- Gives the left thumb a fixed place on the back of a soprano saxophone, from which it rolls onto the octave touch.
- Sits on a brass tube of 12.1 mm outside radius at this point.
- The octave touch is centred 19 mm further up the tube and 13° round it. Its top is 13.8 mm above the wall, and its near edge is 14 mm up the tube from the rest's centre.
- The thumb must move across without climbing a step.
- Load: about 60 N straight toward the tube, when 30 N is put sideways on the mouthpiece end.
- Bare, sweaty skin for hours.
- 300 needed each year.

The octave touch sets the height. I make the rest 13.7 mm high, 0.1 mm under the touch, so the thumb rolls across nearly level.

It is a round part, so it is turned from C360 brass bar. The top is 14 mm across, enough for the pad of a thumb, and its edge has a 1 mm radius for the skin. That leaves 7 mm to the touch's near edge. Below the top it narrows to an 8 mm stem, which saves about 9 g of weight, though no bar, and keeps the footprint on the tube small.

The foot is hollowed to the tube's 12.1 mm radius, so the solder film is even over the whole face. Sixty newtons on an 8 mm foot is 60 / 50 = 1.2 MPa, and it presses the joint together.

The model, in FreeCAD:

```python
"""Thumb rest."""

from math import radians, sin, sqrt

import FreeCAD as App
import Part
from FreeCAD import Vector

TAPER = 1.75
CONE_R = 25.4
FOOT_D = 7
REST_AT, REST_D, REST_H = (436, 150), 14, 13.7


def radius(s):
    return CONE_R - s * sin(radians(TAPER))


def hollow(piece, r):
    """Cuts the body's curve, along x, out of the underside of the piece in hand."""
    body = Part.makeCylinder(r, 2 * r, Vector(0, 0, -r))
    body = body.rotated(Vector(0, 0, 0), Vector(0, 1, 0), 90)
    return piece.cut(body.translated(Vector(0, 0, -r)))


def rest_profile():
    # The foot starts at the body's axis, so that the hollow trims it all round
    low = -radius(REST_AT[0])
    outline = Part.makePolygon([
        Vector(REST_D / 2 - 1, 0, REST_H),
        Vector(0, 0, REST_H),
        Vector(0, 0, low),
        Vector(FOOT_D / 2 + 0.5, 0, low),
        Vector(FOOT_D / 2 + 0.5, 0, REST_H - 6),
        Vector(REST_D / 2, 0, REST_H - 3),
        Vector(REST_D / 2, 0, REST_H - 1),
    ])
    rim = Part.Arc(
        Vector(REST_D / 2, 0, REST_H - 1),
        Vector(REST_D / 2 - 1 + sqrt(0.5), 0, REST_H - 1 + sqrt(0.5)),
        Vector(REST_D / 2 - 1, 0, REST_H),
    )
    return Part.Face(Part.Wire(outline.Edges + [rim.toShape()]))


part = rest_profile().revolve(Vector(0, 0, 0), Vector(0, 0, 1), 360)
result = hollow(part, radius(REST_AT[0]))
Part.show(result)
```
